- Job: carry one trunnion pin of a welding gun's actuator in an aluminium side plate.
- Datum: centre of the plate's slot, on the plate's outer face. The plate is 15 mm thick; the slot is 48 mm wide with its end centres 70 mm apart, lengthwise.
- The plate has two M6 threads, 31 mm above and below the datum.
- The pin is 25 mm in diameter and enters from outside. Its flange, 45 mm across, takes four M5 screws at ±10 mm lengthwise and ±15 mm in height from the pin's axis.
- The pin must fit at three places: the datum and 35 mm to either side, for actuators of three strokes.
- Load: up to 17 kN lengthwise, acting on the pin 11 mm inside the plate's inner face.
- The actuator's yoke, with its bush's flange, turns 0.4 mm inside the plate. Outside, a cover stands 9 mm off the plate above and below the pin's flange.
- 300 a year.

The pin overhangs, so it tips in its seat. An 18 mm bore bears over 17 mm between its lead-ins. With 17 kN acting 20 mm off its middle, the inner edge sees about 40 + 280 = 320 MPa if the pin's flange gives no help. A bore that is knocked like this and refitted with other pins should be steel, so I mill the piece from C45 and nickel plate it.

The tongue fills the slot, flush with the plate's inner face. A 3 mm lip outside stops it and lengthens the bores from 15 to 18 mm, which matters because the tipping pressure falls steeply with length.

Three 25 mm bores, 35 mm apart, leave 10 mm of steel between them. Each has its own four M5 threads, 11 mm deep. The lip overlaps the slot by only 2 mm, and two ears reach the M6 screws. Ear and low screw head together stay under the 9 mm of room. All bores are cut in one set-up, so their pitch holds.

The model, in CadQuery:

```python
"""Trunnion insert."""

import cadquery as cq

PITCH = {3: 0.5, 4: 0.7, 5: 0.8, 6: 1, 8: 1.25, 10: 1.5, 12: 1.75}
CLEAR = {3: 3.4, 4: 4.5, 5: 5.5, 6: 6.6, 8: 9, 10: 11, 12: 13.5}
PLAY = 0.04  # taken off pins and spigots
LEAD_IN = 0.5
SIDE_T = 15
TRUNNION_D = 25
TRUNNION_PITCH = 35
TRUNNION_SCREWS = [(x, y) for x in (-10, 10) for y in (-15, 15)]
INSERT_R, INSERT_LIP, INSERT_LIP_T, INSERT_EAR, INSERT_EAR_R = 24, 2, 3, 31, 7


def tapped(part, points, d, depth):
    """A blind thread, with its core hole three pitches deeper."""
    pitch = PITCH[d]
    part = part.pushPoints(points).hole(round(d - pitch, 1), depth + 3 * pitch)
    return part.pushPoints(points).hole(d, depth)


def seat(part, points, d):
    """An H7 bore with a lead-in at each mouth."""
    return (
        part.pushPoints(points)
        .hole(d)
        .edges()
        .filter(lambda e: e.geomType() == "CIRCLE" and abs(e.radius() - d / 2) < 0.01)
        .chamfer(LEAD_IN)
    )


def make_trunnion_insert():
    """Three bores suit actuators of three strokes."""
    top, bores = INSERT_LIP_T, [(k * TRUNNION_PITCH, 0) for k in (-1, 0, 1)]
    screws = [(bx + x, by + y) for bx, by in bores for x, y in TRUNNION_SCREWS]

    width = 2 * INSERT_R - PLAY
    body = (
        cq.Workplane("XY")
        .slot2D(2 * TRUNNION_PITCH + width, width)
        .extrude(-SIDE_T)
        .faces("<Z")
        .chamfer(LEAD_IN)
    )

    lip_r = INSERT_R + INSERT_LIP
    lip = (
        cq.Workplane("XY")
        .slot2D(2 * (TRUNNION_PITCH + lip_r), 2 * lip_r)
        .extrude(top)
        .union(
            cq.Workplane("XY")
            .slot2D(2 * (INSERT_EAR + INSERT_EAR_R), 2 * INSERT_EAR_R, 90)
            .extrude(top)
        )
        .edges("|Z")
        .edges(cq.selectors.BoxSelector((-10, -lip_r - 1, -1), (10, lip_r + 1, top + 1)))
        .fillet(4.5)
    )

    part = body.union(lip).faces(">Z").workplane(origin=(0, 0, top))
    part = seat(part, bores, TRUNNION_D)
    part = tapped(part, screws, 5, 11)
    return part.pushPoints([(0, -INSERT_EAR), (0, INSERT_EAR)]).hole(CLEAR[6], top)


result = make_trunnion_insert()
```
